The barrel of a demolition hammer, 80 mm across, sits in two split clamps between two shoulders of 92 mm. Each clamp has an 85.2 mm bore lined with rubber, and its outer face stops 4 mm short of the shoulder. We need something in that gap so that no blow, at up to 1,700 a minute, passes metal to metal.

The clamps split in a plane through the barrel's axis. Their front halves come off when the hammer is changed, and each half must keep its own piece. The front half is round, 106 mm across. The rear half is 140 mm wide up to 26 mm behind the split, and 94 mm beyond.

While hammering, 224 N of carriage weight rests on the lower shoulder. We need 160 a year.

Each clamp half gets a half ring of natural rubber, laser-cut from 5 mm sheet and glued to the clamp's face. In the 4 mm gap it is squeezed by a fifth, so it stays tight as the hammer shakes.

The bore of 81 mm clears the barrel by 0.5 mm all round. The outside of 104 mm is wider than the 92 mm shoulder: the extra width is there for the glue, since the clamp's metal only starts at 85.2 mm. It still lies 1 mm inside the front half's outline, and within the rear half's too.

Over the ring where shoulder and clamp metal face each other, 85.2 to 92 mm, the carriage's weight gives 224 / 920 = 0.24 MPa.

The ends stop 2 mm short of the split, so no rubber is caught when the clamp closes metal to metal.

The model, in CadQuery:

```python
"""Thrust pad."""

import cadquery as cq

BARREL_D = 80
THRUST_D, THRUST_T, THRUST_GAP = 104, 5, 2  # rubber between the clamps and the barrel's shoulders, squeezed by a fifth

result = (
    cq.Workplane("XY")
    .circle(THRUST_D / 2)
    .circle((BARREL_D + 1) / 2)
    .extrude(THRUST_T)
    .intersect(
        cq.Workplane("XY")
        .box(2 * THRUST_D, THRUST_D, THRUST_T, centered=(True, False, False))
        .translate((0, THRUST_GAP, 0))
    )
)
```
